On top of a robot arm, a motor and a cable coil need a cover that keeps out fingers and 1 mm wires. Measure from the elbow's axis in the arm's top face, with x toward the shoulder. The motor is 60 mm square, centred at x 100, and 76 mm high. Its plugs reach x 144. The coil lies round the elbow and crests about 65 mm high near x 55. The arm has a 112 mm opening at the elbow, and a motor well that ends round at x 160, 59 mm in radius about x 101; both must be closed. M3 threads, 7 mm deep, stand at x 0 and 101, y ±61. When the arm swings, the base passes overhead at 96.5 mm, and the heads of its M10 mounting screws at 88.5 mm. Make 500 a year.

I mould the hood in flame-retardant ABS: at 500 a year one simple two-part tool serves a shape with a curved roof, and plastic adds little mass to a fast arm. The gate is in the rim.

In plan it has two round ends, 56 mm in radius, over elbow and motor. The wall is 2.5 mm with 1° of draft. The roof is level at 83 mm over the motor, which leaves about 4.5 mm above the motor and 5.5 mm under the screw heads. From there it falls toward the elbow, where the coil is lower.

A rim, 4 mm thick and 65 mm in end radius, covers the well's end by 6 mm and the round opening by 9 mm. It also takes the four countersunk screws outside the wall. The root between wall and rim has a radius of 1.25 mm, half a wall, against cracking.

The model, in FreeCAD:

```python
"""Motor hood."""

import math
import FreeCAD as App
import Part
from FreeCAD import Vector

SUNK = 2.24  # ISO 10642: head over thread diameter


def both_sides(xs, y):
    return [(x, -y) for x in xs] + [(x, y) for x in reversed(xs)]


def stadium(x0, x1, r, z=0):
    a, b = Vector(x0, -r, z), Vector(x1, -r, z)
    c, d = Vector(x1, r, z), Vector(x0, r, z)
    return Part.Wire([
        Part.LineSegment(a, b).toShape(),
        Part.Arc(b, Vector(x1 + r, 0, z), c).toShape(),
        Part.LineSegment(c, d).toShape(),
        Part.Arc(d, Vector(x0 - r, 0, z), a).toShape(),
    ])


Z_ARM_TOP = -116.5
Z_HOOD_TOP = -33.5
ROOT_R = 1.25  # half a wall, in the root between wall and rim

HOOD_CENTRES = 101
HOOD_R = 56
HOOD_RIM_R = 65
HOOD_RIM = 4
HOOD_WALL = 2.5
HOOD_EDGE = 4
HOOD_DRAFT = 1
HOOD_HEIGHT = Z_HOOD_TOP - Z_ARM_TOP
HOOD_KNEE, HOOD_WAIST, HOOD_TOE = (66, 0), (8, 34), (-70, 67)  # x and drop of the roof's corners
HOOD_KNEE_R = 45
HOOD_WAIST_R = 250
HOOD_SCREWS = both_sides([0, HOOD_CENTRES], 61)


def drafted_stadium(r, height):
    top_r = r - height * math.tan(math.radians(HOOD_DRAFT))
    return Part.makeLoft([stadium(0, HOOD_CENTRES, r), stadium(0, HOOD_CENTRES, top_r, height)], True, True)


def hood_roof(inset):
    """Seen from the side: level over the motor, falling toward the elbow."""
    y = -80
    right, knee, waist, toe = [Vector(x, y, HOOD_HEIGHT - drop)
                               for x, drop in ((200, 0), HOOD_KNEE, HOOD_WAIST, HOOD_TOE)]

    def normal(a, b):
        d = (a - b).normalize()
        return Vector(-d.z, 0, d.x)

    def bend(corner, r, n1, n2):
        # r is negative where the centre lies above the roof
        centre = corner - (n1 + n2) * (r / (1 + n1.dot(n2)))
        return [centre + n * (r - inset) for n in (n1, (n1 + n2).normalize(), n2)]

    level, slope, tail = normal(right, knee), normal(knee, waist), normal(waist, toe)
    knee_arc = bend(knee, HOOD_KNEE_R, level, slope)
    waist_arc = bend(waist, -HOOD_WAIST_R, slope, tail)
    start = right - level * inset
    end = toe - tail * inset
    lines = Part.makePolygon([waist_arc[2], end, Vector(end.x, y, -10), Vector(start.x, y, -10), start, knee_arc[0]])
    outline = Part.Wire(lines.Edges + [
        Part.Arc(*knee_arc).toShape(),
        Part.LineSegment(knee_arc[2], waist_arc[0]).toShape(),
        Part.Arc(*waist_arc).toShape(),
    ])
    return Part.Face(outline).extrude(Vector(0, -2 * y, 0))


def top_edges(body, above):
    """The rim of a roof: where it meets the walls."""
    roof = []
    for f in body.Faces:
        u0, u1, v0, v1 = f.ParameterRange
        if abs(f.normalAt((u0 + u1) / 2, (v0 + v1) / 2).z) > 0.5 and f.CenterOfMass.z > above:
            roof.append(f)
    edges = [e for f in roof for e in f.Edges]
    return [e for e in edges if sum(e.isSame(other) for other in edges) == 1]


def hood_body(inset=0):
    body = drafted_stadium(HOOD_R - inset, HOOD_HEIGHT + 5)
    body = body.common(hood_roof(inset)).removeSplitter()
    return body.makeFillet(HOOD_EDGE - inset, top_edges(body, 10))


def hood_outside():
    hood = drafted_stadium(HOOD_RIM_R, HOOD_RIM).fuse(hood_body()).removeSplitter()
    rim_top = [f for f in hood.Faces if abs(f.CenterOfMass.z - HOOD_RIM) < 1e-4][0]
    root = min(rim_top.Wires, key=lambda w: w.Length)
    hood = hood.makeFillet(ROOT_R, root.Edges)
    head_r = 3 * SUNK / 2
    for x, y in HOOD_SCREWS:
        hood = hood.cut(Part.makeCylinder(3.4 / 2, HOOD_RIM + 2, Vector(x, y, -1)))
        hood = hood.cut(Part.makeCone(0, head_r, head_r, Vector(x, y, HOOD_RIM - head_r)))
    return hood


result = hood_outside().cut(hood_body(HOOD_WALL)).removeSplitter()
Part.show(result)
```
